- What it does: joins the front and rear posts at the top of a cabinet's side, and carries part of a 50 kg fan and filter unit.
- Datum: front post's face, the frame's outer face, the beam's underside.
- The posts stand 560 apart. Each brings M8 screws at 22.5 in, 22.5 and 67.5 up, reaching 18 into the beam.
- On top, 90 up, lie 5 mm of sheet, held by M5 screws 22.5 in, at 56.5 and 456.5 from the front post. They reach 11 into the beam.
- When the cabinet is pushed along, each end joint sees 25 N m that tries to rack the frame.
- One part must serve the left and the right side.
- It stands in a clean room and is wiped down. 80 a year.

Racking decides this beam, not weight. Half the filter unit, 250 N at mid-span, bends a 45 x 90 tube with 3 mm walls by less than 0.02 mm.

At the ends, a 45 x 45 profile would have one core, and its screw would pry about an edge 22.5 away: 25/0.0225 = 1.1 kN. The 45 x 90 profile has two cores. The far screw then works at 67.5 from the edge and takes about 0.33 kN.

So I saw closed 45 x 90 extrusion in 6063 to 560, tap both cores at each end for M8, and anodise it. The length must be cut square, because the end faces set the posts upright.

The two M5 holes in the top run into the upright web, 8 thick, which gives them more thread than the wall. They lie in the middle of the width. Their places along the beam are not symmetrical, but the same beam fits the other side when it is shifted across without turning.

The model, in build123d:

```python
"""Top beam, drawn in its place in the cabinet: the brief's datum lies at x -550, y 45, z 1570, with x inward, y toward the rear post and z up."""

from functools import cache
from typing import NamedTuple
from build123d import *

X, Y, Z = Vector(1, 0, 0), Vector(0, 1, 0), Vector(0, 0, 1)
SIDES = (-1, 1)
CUT = Mode.SUBTRACT
PITCH = {2.5: 0.45, 3: 0.5, 4: 0.7, 5: 0.8, 6: 1, 8: 1.25, 12: 1.75, 16: 2}


class Screws(NamedTuple):
    """A pattern of like screws: grip is the thickness that they clamp, out the way their heads look, at the points under the heads."""

    kind: str
    d: float
    length: float
    grip: float
    out: Vector
    at: list

    def moved(self, *places):
        """The pattern repeated at places that are turned alike."""
        return self._replace(out=way_in(places[0], self.out), at=[point_in(place, p) for place in places for p in self.at])

    def deep(self):
        """The pattern that a unit is tapped for if it goes on thinner walls too."""
        return self._replace(length=self.length + 2)


def core_d(d):
    return round(d - PITCH[d], 1)


def point_in(frame, point):
    return (frame * Pos(Vector(point))).position


def way_in(frame, way):
    return point_in(frame, way) - frame.position


def grid(xs, ys, zs):
    """Every point with one of xs, one of ys and one of zs; a single number stands for itself."""
    xs, ys, zs = (v if isinstance(v, (tuple, list)) else [v] for v in (xs, ys, zs))
    return [(x, y, z) for x in xs for y in ys for z in zs]


def about(half, middle=0):
    return middle - half, middle + half


def row(first, step, count):
    return [first + step * k for k in range(count)]


def mid(span):
    return (span[0] + span[1]) / 2


WIDTH = 1100
DEPTH = 650
CELL = 45
PROFILE_WALL = 3
PROFILE_WEB = 8
PROFILE_R = 2
VOID_R = 1
CORE_D = 6.8
SIDE_X = WIDTH / 2
INNER_X = SIDE_X - 2 * CELL
OUTER_CORE_X, INNER_CORE_X = SIDE_X - CELL / 2, INNER_X + CELL / 2
SIDE_SPAN = (CELL, DEPTH - CELL)
FRAME_Z = (60, 1660)
BASE_BEAM_Z = (90, 180)
MID_BEAM_Z = (570, 660)
TOP_BEAM_Z = (FRAME_Z[1] - 2 * CELL, FRAME_Z[1])
JOINT_FLOOR = 7


def cores(span):
    return row(span[0] + CELL / 2, CELL, round((span[1] - span[0]) / CELL))


def depth_screws(end, spots):
    """Through a post into the ends of the beams that run from the front posts (end -1) to the rear ones (end 1)."""
    return Screws("Cap", 8, 25, JOINT_FLOOR, Y * end, [(x, SIDE_SPAN[end > 0] + end * JOINT_FLOOR, z) for x, z in spots])


def side_cores(side):
    return [(side * OUTER_CORE_X, z) for span in (BASE_BEAM_Z, MID_BEAM_Z, TOP_BEAM_Z) for z in cores(span)] + [(side * INNER_CORE_X, z) for z in cores(BASE_BEAM_Z)]


SEAT_T = 3
BAND_T = 2
BAND_FOOT_Z = FRAME_Z[1] + SEAT_T
HOOD_DEPTH = DEPTH - CELL - 2
HOOD = Pos(0, HOOD_DEPTH / 2, 0)
SHORT_BAND_SCREWS = Screws("Button", 5, 16, BAND_T + SEAT_T, Z, grid(-OUTER_CORE_X, about(200), BAND_FOOT_Z + BAND_T))


def rods(d, starts, way, length, mode=Mode.ADD):
    with Locations(*[Plane(Vector(p), z_dir=way) for p in starts]):
        Cylinder(d / 2, length, align=(Align.CENTER, Align.CENTER, Align.MIN), mode=mode)


def holes(d, starts, way, depth):
    rods(d, starts, way, depth, CUT)


def tap(*patterns):
    """Tapped holes: the thread runs 1.5 pitches past the screw's tip, the core hole 2 pitches further."""
    for s in patterns:
        mouths, depth = [Vector(p) - s.out * s.grip for p in s.at], s.length - s.grip + 1.5 * PITCH[s.d]
        holes(s.d, mouths, -s.out, depth)
        holes(core_d(s.d), mouths, -s.out, depth + 2 * PITCH[s.d])


@cache
def profile_section(across, up, cell=CELL, wall=PROFILE_WALL, web=PROFILE_WEB, core=CORE_D, rib=0, land=None):
    """A closed extrusion of across x up cells: a cored hub in each, and webs on the grid lines, which take the screws; rib widens the upright web to one side, land the foot of each web."""
    w, h = across * cell, up * cell
    with BuildSketch() as voids:
        Rectangle(w - 2 * wall, h - 2 * wall)
        with GridLocations(cell, cell, across, up):
            Rectangle(cell, web, mode=CUT)
            Rectangle(web, cell, mode=CUT)
            RegularPolygon(web / 2 + core + 1, 4, mode=CUT)
        if rib:
            Rectangle(rib, h, align=(Align.MAX, Align.CENTER), mode=CUT)
        if land:
            with GridLocations(cell, h - land[1], across, 2):
                Rectangle(*land, mode=CUT)
            with GridLocations(w - land[1], cell, 2, up):
                Rectangle(*land[::-1], mode=CUT)
        fillet(voids.vertices(), VOID_R)
    with BuildSketch() as section:
        RectangleRounded(w, h, PROFILE_R)
        add(voids.sketch, mode=CUT)
        with GridLocations(cell, cell, across, up):
            Circle(core / 2, mode=CUT)
    return section.sketch


def side_beam(zs, across=1):
    extrude(Plane((across * CELL / 2 - SIDE_X, CELL, mid(zs)), X, Y) * profile_section(across, 2), DEPTH - 2 * CELL)
    tap(*[depth_screws(end, side_cores(-1)) for end in SIDES])


with BuildPart() as p:
    side_beam(TOP_BEAM_Z)
    tap(SHORT_BAND_SCREWS.moved(HOOD))

result = p.part
```
